Servo motor shaft, 100,000 a year. Zero is the motor's mounting face and plus is into the motor.

- Output: 14 h6, from the pilot's face at -3 out to -30, key 5 x 5 x 20 starting 3 mm from the tip, M4 thread 15 deep in the end.
- Front bearing, bore 15, from 0 to 11, held against a shoulder by a 15 x 1 circlip in front.
- Rotor iron, bore 16, from 20 to 62, driven by a 5 x 5 x 20 key at its middle. A balance ring, 3 mm long with a 15.96 bore, is shrunk on at each end.
- Rear bearing, bore 12, from 66 to 74.
- Encoder's sensor holder, fixed, bore 11.6, from 76.5 to 80. The shaft turns inside it without touching.
- Encoder hub, bore 8, stops on a shoulder at 81. Two M3 set screws, 45° either side of the keys, bear 2.3 mm behind it. A magnet closes the hub at 86.5.

It carries 245 N across at -15, 98 N axially and 3.8 N m, up to 6,000 rpm. Dry inside; factory air at the output.

Stress is low: 245 x 20.5 = 5,020 N mm at the front bearing gives 15 MPa on 15 mm, and peak torque about 7 MPa on 14 mm. C45 is ample. Stiffness and the neighbours' bores set the diameters.

I turn it from bar and grind the fits between centres, so each end has a 60° cone. With a plain rear end, or the usual 90° countersink at the thread, it couldn't be held for that. The rear centre is 3.35 mm across with a 1.6 mm pilot hole, 3.5 deep in all, and leaves 2.7 mm of steel under the set screws. The front one is the mouth of the M4 thread, 6.7 mm across; it ends 2.3 mm deep, before the keyway starts. A 19 mm collar from 11 to 17 serves two parts: the front bearing stops on one side and the first balance ring on the other. Behind it every diameter steps down, 16, 12, 10.8 and 8, so each part slides on from the rear without scraping a later seat. The journals are drawn 0.005 mm over size for a light press.

Both keyways face the same way and are milled in one set-up. They are 3 mm deep and 4.97 wide, so the keys press in. At the output that leaves 2 mm of steel over the M4 thread.

Two flats, 3.5 mm from the axis, take the set screws, so their burrs can't jam the hub. The shaft ends at 86.3, clear of the magnet.

CAD program (build123d, mm):

```python
"""Shaft."""

import math
from build123d import *

PILOT_H = 3
LEAD_IN = 0.4
FRONT_BEARING = (15, 35, 11)
REAR_BEARING = (12, 28, 8)
REAR_BEARING_Z = 66
JOURNAL_FIT = 0.005  # k5: takes 0.007 on average of the C3 bearings' 0.011 to 0.025 of radial clearance
SHAFT_CLIP_GROOVE = (14.3, 1.1)  # DIN 471, 15 x 1
SHEET = 0.35
SHEETS = 120
STACK = round(SHEET * SHEETS, 2)
STACK_FRONT = 20
SHAFT_D = 14
SHAFT_OUT = 30
KEY_W = 5  # DIN 6885 A
KEY_SEAT_W = 4.97  # P9
KEY_L = 20
KEY_SEAT = 3
KEY_Z = -SHAFT_OUT + 3 + KEY_L / 2
END_THREAD = (4, 15, 18.5)  # M4, its depth and the drill's
END_CENTRE = 6.7  # across the cone at the thread's mouth
REAR_CENTRE = (1.6, 3.35, 3.5)  # pilot hole, across the cone, depth in all
CENTRE_SLOPE = 1 / math.tan(math.radians(60 / 2))  # both cones are 60 degrees: depth over radius
COLLAR_D = 19
CORE_SEAT = 16
CORE_L = STACK / 2
RING_T = 3
NECK_D = 10.8
STUB_D = 8
STUB_FLAT = (3.5, 0.6)  # from the axis, from the shoulder
SHAFT_END = 86.3
HUB_Z = 81  # the shaft's shoulder, on which the hub stops
HUB_PLAY = 0.02
SET_SCREW_ANGLES = (-45, 45)  # each bears on a flat
BASE = (Align.CENTER, Align.CENTER, Align.MIN)


def polar(radius, angle):
    return radius * math.cos(math.radians(angle)), radius * math.sin(math.radians(angle))


def rounded(corners, plane=Plane.XY):
    """A polygon through (x, y) or (x, y, fillet radius)."""
    with BuildSketch(plane) as sketch:
        Polygon(*[c[:2] for c in corners], align=None)
        for x, y, *radius in corners:
            if radius and radius[0]:
                fillet(sketch.vertices().sort_by_distance((x, y, 0))[0], radius[0])
    return sketch.sketch


def section(corners):
    """Half a section through the z axis, as (radius, z)."""
    return rounded(corners, Plane.XZ)


RING_FRONT = STACK_FRONT - RING_T
REAR_JOURNAL_END = REAR_BEARING_Z + REAR_BEARING[2] + LEAD_IN
SHAFT_STEPS = [(SHAFT_D, -SHAFT_OUT, -PILOT_H), (FRONT_BEARING[0] + JOURNAL_FIT, -PILOT_H, FRONT_BEARING[2]), (COLLAR_D, FRONT_BEARING[2], RING_FRONT),
               (CORE_SEAT, RING_FRONT, REAR_BEARING_Z), (REAR_BEARING[0] + JOURNAL_FIT, REAR_BEARING_Z, REAR_JOURNAL_END),
               (NECK_D, REAR_JOURNAL_END, HUB_Z), (STUB_D - HUB_PLAY, HUB_Z, SHAFT_END)]
KEYWAYS = [(SHAFT_D / 2 - KEY_SEAT, KEY_Z), (CORE_SEAT / 2 - KEY_SEAT, STACK_FRONT + CORE_L)]  # floor, middle

thread, _, drilled = END_THREAD
pilot, cone, deep = REAR_CENTRE
with BuildPart() as shaft:
    for d, start, end in SHAFT_STEPS:
        with Locations((0, 0, start)):
            Cylinder(d / 2, end - start, align=BASE)
    leading = [(d, start if end <= FRONT_BEARING[2] else end) for d, start, end in SHAFT_STEPS if d != COLLAR_D]
    chamfer([e for e in shaft.edges().filter_by(GeomType.CIRCLE) if any(abs(e.radius - d / 2) + abs(e.arc_center.Z - z) < 1e-4 for d, z in leading)],
            LEAD_IN)
    with BuildSketch():
        Circle(COLLAR_D / 2)
        Circle(SHAFT_CLIP_GROOVE[0] / 2, mode=Mode.SUBTRACT)
    extrude(amount=-SHAFT_CLIP_GROOVE[1], mode=Mode.SUBTRACT)
    for floor, middle in KEYWAYS:
        with BuildSketch(Plane((floor, 0, middle), x_dir=(0, 0, 1), z_dir=(1, 0, 0))):
            SlotOverall(KEY_L, KEY_SEAT_W)
        extrude(amount=KEY_W, mode=Mode.SUBTRACT)
    # Flats for the encoder hub's set screws
    with Locations(*[Location((*polar(STUB_FLAT[0], a), HUB_Z + STUB_FLAT[1]), (0, 0, a)) for a in SET_SCREW_ANGLES]):
        Box(1, STUB_D, SHAFT_END - HUB_Z, align=(Align.MIN, Align.CENTER, Align.MIN), mode=Mode.SUBTRACT)
    # Tapped end with its centre, and the rear end's centre: the fits are ground between them
    revolve(section([(0, -SHAFT_OUT), (END_CENTRE / 2, -SHAFT_OUT), (thread / 2, CENTRE_SLOPE * (END_CENTRE - thread) / 2 - SHAFT_OUT),
                     (thread / 2, drilled - SHAFT_OUT), (0, drilled + 1 - SHAFT_OUT)]), Axis.Z, mode=Mode.SUBTRACT)
    revolve(section([(0, SHAFT_END - deep), (pilot / 2, SHAFT_END - deep + 0.5), (pilot / 2, SHAFT_END - CENTRE_SLOPE * (cone - pilot) / 2),
                     (cone / 2, SHAFT_END), (0, SHAFT_END)]), Axis.Z, mode=Mode.SUBTRACT)

result = shaft.part
```
